A drone's motor stands on a block that sits on top of a horizontal arm, a tube of 30 mm outside diameter. We need the piece that closes round the tube from below and holds the block down. Two are used under each block.

Take the tube's axis as datum. The block's clamping ribs are 46 mm wide across the tube and 8 mm long along it. Their lower faces lie 0.5 mm above the axis. Each rib has two M3 threads, 19 mm either side of the axis, which end 12 mm above it.

The motor lifts with up to 212 N, so each piece carries 106 N, and it twists the block with up to 7.8 N m about the vertical. The grip must not loosen with vibration. It works outdoors in rain, from -20 to +50 °C. There is free air below. We need 1,800 a year.

Lift pulls the block off the tube, so this piece works as a sling: 53 N a side over a band of 3 x 8 mm is only about 2 MPa. Tightening the screws loads it far more, and that calls for metal.

I mill it from 6061, outline and saddle in one go, so that the saddle is true to the ears. It is then anodised against the weather.

- It is 8 mm thick and 46 mm wide, to match the rib above.
- The saddle is cut to the tube's 30 mm. The ears stop 0.5 mm below the axis, which leaves a 1 mm gap to the block, so the screws squeeze the tube and not the ears.
- The ears reach 14 mm below the axis. An M3 x 25 screw from below then has 10.5 mm of thread and doesn't reach the bottom.
- The crown is an arc of 18 mm radius that follows the tube, with 3.2 mm fillets where it meets the ears.

The part in CadQuery (millimetres):

```python
"""Mount strap."""

import cadquery as cq

ARM_D = 30
M3_CLEAR = 3.4
CLAMP_GAP = 1
MOUNT_W = 46
STRAP_W = 8
STRAP_H = 14
STRAP_R = 18
STRAP_SCREW_Y = 19
SIDES = (1, -1)


def make_mount_strap():
    """Lies flat: X across the arm, Y up, Z along it."""
    bore = cq.Workplane("XY").circle(ARM_D / 2).extrude(STRAP_W)
    upper = (
        cq.Workplane("XY", origin=(0, -CLAMP_GAP / 2, 0))
        .box(MOUNT_W, 2 * STRAP_R, STRAP_W, centered=(True, False, False))
    )
    return (
        cq.Workplane("XY")
        .circle(STRAP_R)
        .extrude(STRAP_W)
        .union(cq.Workplane("XY").rect(MOUNT_W, 2 * STRAP_H).extrude(STRAP_W))
        .edges("|Z")
        .filter(lambda e: abs(e.Center().x) < STRAP_R)
        .fillet(3.2)
        .cut(bore)
        .cut(upper)
        .copyWorkplane(cq.Workplane("XZ"))
        .pushPoints([(s * STRAP_SCREW_Y, STRAP_W / 2) for s in SIDES])
        .circle(M3_CLEAR / 2)
        .cutBlind(STRAP_R)
    )


result = make_mount_strap()
```
